- Turns the swing of a hand lever into the 8 mm stroke of an index plunger, inside a dividing head.
- Depths are from the body's side face, through which the part is fitted.
- Bore: 20 mm to a depth of 37.2 mm, then 12 mm to 49 mm.
- Plunger: 12 mm in diameter, crossing at right angles with its axis 31 mm deep. Its rack has module 1, and the rack's pitch line passes 8.5 mm from the bore's axis.
- Retainer: an 18 mm washer flat on the side face, centred 16 mm from the axis.
- Lever: 10 mm bore and a 3 mm cross pin, 11 mm outside the face; its hub starts 4 mm outside. The hand pushes 49 mm from the axis.
- The plunger needs 30 N.
- Oily, with occasional chips.
- Yearly need: 400.

A pitch radius of 8.5 mm at module 1 makes 17 teeth. The 8 mm stroke then takes 8/8.5 rad = 54° of lever swing, and 30 x 8.5/49 = 5 N at the hand.

Everything has to enter through the 20 mm bore. The teeth measure 19 mm over their tips, so pinion and shaft can be one piece. The teeth are 12 mm wide and centred on the plunger. A 19.96 mm journal near the mouth and an 11.96 mm pilot at the inner end support them on both sides. The neck beside the teeth is 14 mm, just under their 14.5 mm root, and 11 mm long. A 40 mm hob needs 10.1 mm of it to run out clear of the large journal. A 50 mm hob needs 11.4 mm and would nick the journal, so it must stop 1 mm short of the teeth's end. That leaves them 0.02 mm shallow there, outside the middle 9 mm that mesh with the rack.

The large journal ends 0.2 mm below the side face. The washer overlaps this shoulder and keeps the shaft in, while the 10 mm lever end passes beside it. A 3 mm cross hole takes the lever's pin.

The loads are small, so 42CrMo4, bought tempered, is turned and hobbed with no later hardening.

CAD program (CadQuery, mm):

```python
"""Plunger pinion."""

from math import acos, cos, degrees, pi, radians, sin, tan
import cadquery as cq


def polar(r, angle):
    return r * cos(radians(angle)), r * sin(radians(angle))


RUN = 0.04
SLIP = 0.02
END_PLAY = 0.2
HALF = 67
DIRECT_R = 72
PLUNGER_AT = polar(DIRECT_R, 60)
RACK_PINION, RACK_PINION_D, RACK_PINION_W, RACK_PILOT_D = 17, 20, 12, 12  # module 1
RACK_PINION_IN = PLUNGER_AT[0] - HALF - RACK_PINION_W / 2
LEVER_BORE = 10
LEVER_FLAT = 7
INDEX_LEVER_OUT = 11
BACKLASH = 0.15


def shaft(start, *steps):
    """Steps of (diameter, z at which it ends) from z = start, with both ends chamfered."""
    points, z = [(0, start)], start
    for d, end in steps:
        points += [(d / 2, z), (d / 2, end)]
        z = end
    points.append((0, z))
    solid = cq.Workplane("XZ").polyline(points).close().revolve(360, (0, 0, 0), (0, 1, 0))
    return solid.faces("<Z").edges().chamfer(0.5).faces(">Z").edges().chamfer(0.5)


def tooth_gap(module, teeth, start, end, pressure=20, backlash=BACKLASH):
    """The involute gap between two teeth, centred on +x."""
    r = module * teeth / 2
    alpha = radians(pressure)
    base, root, top = r * cos(alpha), r - 1.25 * module, r + 1.1 * module

    def half(radius):
        a = acos(min(base / radius, 1))
        return degrees(pi / 2 / teeth + backlash / 2 / r - tan(alpha) + alpha + tan(a) - a)

    low = max(base, root)
    radii = [low + (top - low) * k / 4 for k in range(5)]
    upper = [polar(q, half(q)) for q in radii]
    lower = [polar(q, -half(q)) for q in reversed(radii)]
    gap = cq.Workplane("XY", origin=(0, 0, start)).moveTo(*polar(root, half(root)))
    if root < low:
        gap = gap.lineTo(*upper[0])
    gap = (
        gap.spline(upper[1:], includeCurrent=True)
        .threePointArc((top, 0), lower[0])
        .spline(lower[1:], includeCurrent=True)
    )
    if root < low:
        gap = gap.lineTo(*polar(root, -half(root)))
    return gap.threePointArc((root, 0), polar(root, half(root))).close().extrude(end - start)


def cut_teeth(body, module, teeth, start, end):
    """Hobbed teeth; a tooth stands on +x."""
    cutter = tooth_gap(module, teeth, start, end).val()
    gaps = (
        cq.Workplane("XY")
        .polarArray(0, 180 / teeth, 360, teeth)
        .eachpoint(lambda loc: cutter.moved(loc))
    )
    return body.cut(gaps)


teeth_end = RACK_PINION_IN + RACK_PINION_W
pinion = shaft(
    RACK_PINION_IN - 10,
    (RACK_PILOT_D - RUN, RACK_PINION_IN),
    (RACK_PINION + 2, teeth_end),
    (14, teeth_end + 11),
    (RACK_PINION_D - RUN, -END_PLAY),
    (LEVER_BORE - SLIP, INDEX_LEVER_OUT + LEVER_FLAT),
)
pinion = cut_teeth(pinion, 1, RACK_PINION, RACK_PINION_IN, teeth_end)
pinion = pinion.cut(
    cq.Workplane("XZ", origin=(0, 0, INDEX_LEVER_OUT)).circle(1.5).extrude(LEVER_BORE, both=True)
)

result = pinion
```
